Two drone batteries, 4 kg together, lie side by side on this floor, on a glued foam pad 140 × 220 mm. The floor fits between box sides 168.8 mm apart and is 242 mm long. From its centre, M3 screws into side blocks stand at x = ±80.4 mm and y = −76, −16, 28 and 88 mm. Four posts that carry a 3 kg payload tray screw on at (±80, ±55.5) mm. A 1.6 mm back panel stands at y = 117 mm on 24 mm tabs at x = ±45 mm. Each pack has a 20 mm wide strap that passes through near y = −114 mm, at x = ±37.5 mm. Landings reach 3 g. Every gram counts; 300 a year, and no conductive dust in the shop.

The floor bends between its two sides, so material running across the box works and the rest can go. It is 2 mm FR4, routed, with seven cross slots of 124 × 16 mm at 30 mm pitch. They take out 27 cm³, or about 51 g, and leave 14 mm ribs that the pad covers.

At mid-span 130 mm of width remains. At 3 g the packs weigh 118 N, spread over the pad's 140 mm in the middle of the 161 mm between the screws: 118 × (2 × 161 − 140) / 8 = 2,680 N mm over 87 mm³ gives 31 MPa, far below the laminate's 340 MPa. At rest it sags by about 1 mm, which the foam hides. The slots stop at x = ±62 mm, so the post and block screws sit in solid strips. The strap slots are 23 × 2.2 mm, and the back's tab slots 26 × 1.8 mm.

CAD program (CadQuery, mm):

```python
"""Box floor."""

import cadquery as cq

SHEET = 2  # body plates, box floor and tray
PANEL = 1.6  # walls, deck, box sides, back and door
M3_CLEAR = 3.2
TAB, TAB_PLAY = 24, 0.2
BOX_HALF_W = 86
BOX_HALF_L = 121
BOX_IN = BOX_HALF_W - PANEL
BACK_Y = 117
BACK_TABS = (-45, 45)
CUBE = 8
CUBE_HOLE = 3
LOW_SCREWS_Y = (-82, -22, 22, 82)
FLOOR_SLOT, FLOOR_SLOT_PITCH, FLOOR_SLOTS = (124, 16), 30, 7  # under the pad; the ribs between them span from side to side
STRAP_X = 37.5
STRAP_Y = -114
STRAP_SLOT = (23, 2.2)
POST_X = 80
LEG_Y = 55.5


def four(x, y):
    return [(x, y), (-x, y), (-x, -y), (x, -y)]


CUBE_X = BOX_IN - CUBE / 2
FLOOR_HOLES = [(s * CUBE_X, y + 2 * CUBE_HOLE) for s in (1, -1) for y in LOW_SCREWS_Y]
POSTS = four(POST_X, LEG_Y)
TAB_SLOT = (TAB + PANEL + 2 * TAB_PLAY, PANEL + TAB_PLAY)

result = (
    cq.Workplane("XY")
    .rect(2 * BOX_IN, 2 * BOX_HALF_L)
    .pushPoints(FLOOR_HOLES + POSTS)
    .circle(M3_CLEAR / 2)
    .pushPoints([(-STRAP_X, STRAP_Y), (STRAP_X, STRAP_Y)])
    .slot2D(*STRAP_SLOT)
    .pushPoints([(0, (i - (FLOOR_SLOTS - 1) / 2) * FLOOR_SLOT_PITCH) for i in range(FLOOR_SLOTS)])
    .slot2D(*FLOOR_SLOT)
    .pushPoints([(x, BACK_Y) for x in BACK_TABS])
    .slot2D(*TAB_SLOT)
    .extrude(SHEET)
)
```
